At the discharge end of a conveyor in a dry hall, this part holds the shaft bearing farthest from the motor and one side of the drive's cover. Positions count from the rail's outer face, below the shaft axis and level with the rail's underside (x outward, y toward discharge, z up): the rail ends at y = −52.1 and has M6 nut slots at z = 40 and 66 and two reamed 6.05 mm holes at y = −64, z = 20 and 76.35; a UFL004 bearing, 90 × 55 mm, sits outside at y = 0, z = 62, round a 20 mm shaft, with two M8 bolts 71 mm apart along y; the cover rests at z = 99, is flat up to y = 19, and has M4 screws at x = 11, y = 0 and −40. A jammed chain pulls the bearing toward the rail with 1.24 kN, a hand may press the cover with 200 N at y = 123, and 300 pieces are needed a year.

One sheet can join rail, bearing and cover: a flat web with its top edge bent outward. I laser cut and bend it from 4 mm S235, then zinc plate it; 300 a year need no dedicated tools.

The jam load shouldn't depend on screw friction. Two 6 mm dowels, pressed into holes reamed to 5.98 mm, slide into the rail's holes. The upper one takes 1,240 × 42 / 56.35 = 924 N. The M6 screws only clamp, through 6.6 mm holes.

The bearing reaches z = 89.5, so the bend starts at 91, clear of it. The 35 mm shaft hole also takes a mandrel that centres the bearing, since its bolts have play in their 9 mm holes.

The flange is 18 mm wide and stops at y = 19, before the cover slopes. Its M4 threads are one diameter long. If the front screw held alone, it would see 200 × 104 / 19 = 1.1 kN; the flange's bending is to be tested.

The model, in OpenSCAD:

```openscad
// Drive plate right.

$fn = 96;

AXIS_Z = 62;
RAIL_WALL = 2.5;
TOP_FLOOR_Z = 82;
SLOT_ZS = [40, 66];
SLOT_CAVITY = [6, 10.4];
SLOT_WALL = 2;
DRIVE_PLATE_T = 4;  // one diameter of M4 thread
DRIVE_FLANGE_Z = 99;
DRIVE_FLANGE_W = 18;  // the same as on the mirrored plate at the motor, which must clear a nut there
FLANGE_HOLE_X = 11;
FLANGE_CORNER_R = 4;
SHEET_CORNER_R = 2;
DRIVE_PLATE_TOP = DRIVE_FLANGE_Z - 2 * DRIVE_PLATE_T;
PLATE_SLOPE_Y = 25;
DRIVE_PLATE_NOSE = 48;
DRIVE_PLATE_REAR = -95;
TOP_FLANGE_YS = [-80, 19];
TOP_HOLE_YS = [-40, 0];
PLATE_SCREW_Y = -64;
DOWEL_ZS = [20, (SLOT_ZS[1] + SLOT_CAVITY[1] / 2 + SLOT_WALL + TOP_FLOOR_Z - RAIL_WALL) / 2];  // both clear the rail's webs
DOWEL_HOLES = [5.98, 6.05];  // reamed: tight in the plate, sliding in the rail
UNIT_BOLTS = 71;
SHAFT_HOLE_D = 35;
CLEAR_6 = 6.6;
CLEAR_8 = 9;
eps = 0.01;

// The flat of an end plate, with the holes for its rail screws.
module plate_web(rear, nose, top) {
    difference() {
        union() {
            offset(r = SHEET_CORNER_R) offset(delta = -SHEET_CORNER_R)
                polygon([[rear, 0], [nose, 0], [nose, top + PLATE_SLOPE_Y - nose], [PLATE_SLOPE_Y, top], [rear, top]]);
            // The corner under the flange stays square
            translate([rear, top - 2 * SHEET_CORNER_R]) square(2 * SHEET_CORNER_R);
        }
        for (z = SLOT_ZS)
            translate([PLATE_SCREW_Y, z]) circle(d = CLEAR_6);
    }
}

// The flat of a drive plate, with its free corners rounded; it carries a bearing unit.
module drive_web(rear) {
    difference() {
        plate_web(rear, DRIVE_PLATE_NOSE, DRIVE_PLATE_TOP);
        translate([0, AXIS_Z]) {
            circle(d = SHAFT_HOLE_D);
            for (side = [-1, 1])
                translate([side * UNIT_BOLTS / 2, 0]) circle(d = CLEAR_8);  // for a UFL004
        }
    }
}

// A bend and its flange, centred on the origin, rising from the web's edge.
module flange(length, thickness, width) {
    outside = 2 * thickness;
    intersection() {
        rotate([90, 0, 0])
            linear_extrude(length + 2, center = true) {
                intersection() {
                    translate([outside, 0]) difference() {
                        circle(outside);
                        circle(thickness);
                    }
                    square(outside);
                }
                translate([outside, thickness]) square([width - outside + 1, thickness]);
                translate([0, -eps]) square([thickness, eps]);
            }
        translate([0, 0, -1])
            linear_extrude(outside + 2)
                hull() {
                    translate([-1, -length / 2]) square([1, length]);
                    for (side = [-1, 1])
                        translate([width - FLANGE_CORNER_R, side * (length / 2 - FLANGE_CORNER_R)])
                            circle(FLANGE_CORNER_R);
                }
    }
}

module top_flange(rear, top, thickness, width) {
    front = TOP_FLANGE_YS[1];
    difference() {
        translate([0, (rear + front) / 2, top]) flange(front - rear, thickness, width);
        for (y = TOP_HOLE_YS)
            translate([FLANGE_HOLE_X, y, top]) cylinder(d = 4, h = 2 * thickness + 1);  // M4
    }
}

rotate([90, 0, 90])
    linear_extrude(DRIVE_PLATE_T)
        difference() {
            drive_web(DRIVE_PLATE_REAR);
            for (z = DOWEL_ZS)
                translate([PLATE_SCREW_Y, z]) circle(d = DOWEL_HOLES[0]);
        }
top_flange(DRIVE_PLATE_REAR, DRIVE_PLATE_TOP, DRIVE_PLATE_T, DRIVE_FLANGE_W);
```
